The end wall of a toy remote's case holds base and lid together at the end nearest the user. Base and lid are 2.5 mm plates with inner faces 11 mm apart. Centred on the wall, the base has a slot 17.4 mm long, meant to grip, and the lid one of 17.65 mm, meant to come off for new cells; both slots are 2.65 mm wide. Two side walls butt against this wall's inner face, and their outer faces are 39.1 mm apart. Cells must stay out of reach without a tool. A hand may press on the lid with 20 N. Assembly is by children, without glue, and 20,000 walls are needed each year.

Plywood of 2.5 mm suits the slots, and a laser cuts the whole outline. The wall is 39.1 mm long, so it covers the ends of both side walls, and 11 mm high.

A tab of 17.5 mm on each long edge does two jobs: it is 0.1 mm tight in the base and 0.15 mm loose in the lid. Both tabs are 2.2 mm deep and stay below the plates' outer faces.

Each has a 1.5 mm slit for a tapping screw, so the lid opens only with a screwdriver. The screws are 5 mm long, and their slits run 3 mm into the wall. That leaves 5 mm of solid wood between the two. Screws of 7 mm would need 5 mm slits and leave 1 mm.

The shoulders beside a tab bear on 21.6 x 2.5 = 54 mm². Even the whole 20 N gives only 0.4 MPa.

The part in CadQuery (millimetres):

```python
"""Remote near end."""

import cadquery as cq

T = 2.5
LEAD_IN = 0.3
TAB = T - 0.3  # short of the outer face, so that the screw's head clamps the slotted plate
SLIT_W, TIP_ROOM = 1.5, 0.5
CASE_SCREW = 5
WALL_H = 11
WALL_X = 18.3
END_TAB = 17.5


def tabs(width):
    """Two opposite tabs in one bar across the wall, with a lead-in at each corner."""
    return (
        cq.Workplane("XY")
        .rect(width, WALL_H + 2 * TAB)
        .extrude(T)
        .edges("|Z")
        .chamfer(LEAD_IN)
    )


def slits(screw):
    """The screws' slits in such tabs."""
    depth = screw + TIP_ROOM
    y = WALL_H / 2 + T - depth / 2
    return (
        cq.Workplane("XY")
        .pushPoints([(0, y), (0, -y)])
        .rect(SLIT_W, depth)
        .extrude(T)
    )


wall = (
    cq.Workplane("XY")
    .rect(2 * WALL_X + T, WALL_H)
    .extrude(T)
    .union(tabs(END_TAB))
    .cut(slits(CASE_SCREW))
)

result = wall
```
